- Job: the part of a scribing pen that the fingers hold. It joins the screw-on nose to the rear body.
- Datum: front face, plus rearward.
- Nose: 10 mm shoulder against 0; male thread M9 × 0.5 from 1.5 to 11. Users unscrew it by hand.
- Rear body: a 10 mm trim ring lies against the rear face, at 33. A spigot 8.92 mm across reaches 7 mm in, to 26, and stays for good.
- Inside, a 2.4 mm rod with a 4 mm collar slides freely.
- Load: 5 N sideways at a point 25 mm ahead of the datum, and 20 N along the axis.
- The outside runs flush with its neighbours and is wiped with isopropanol.
- Needed: 20,000 a year.

The outside is fixed at 10 mm by the neighbours, so the question is how much wall the two joints leave. A tube of 6063-T6, turned and anodised, keeps the pen light.

The through bore is 8.5 mm, the tapping size for M9 × 0.5. The thread runs 12.5 mm deep, so the nose's 11 mm end never bottoms and its shoulder closes on the face. Outside the thread 0.5 mm of wall remains. The rear socket leaves as much, and just ahead of the spigot the side load gives 5 × 51 / 33.8 = 7.5 MPa, which is harmless.

At the rear, a 9 mm bore takes the spigot with 0.08 mm for epoxy. It is 7.5 mm deep, so the ring meets the end face before the spigot bottoms, and spare glue has 0.5 mm to go. The outer edges are broken by 0.1 mm.

CAD program (CadQuery, mm):

```python
"""Grip."""

import cadquery as cq

PEN_D = 10
EDGE = 0.1
THREAD_D, THREAD_PITCH, THREAD_L = 9, 0.5, 11
GRIP_L = 33
GRIP_BORE, TAPPED_L = THREAD_D - THREAD_PITCH, THREAD_L + 1.5
JOINT_D, JOINT_L = 9, 7
JOINT_DEPTH = JOINT_L + 0.5

grip = (
    cq.Workplane("XY")
    .circle(PEN_D / 2)
    .extrude(GRIP_L)
    .edges("%CIRCLE")
    .chamfer(EDGE)
    .faces("<Z")
    .workplane()
    .hole(THREAD_D, TAPPED_L)
    .faces(">Z")
    .workplane()
    .cboreHole(GRIP_BORE, JOINT_D, JOINT_DEPTH)
)

result = grip
```
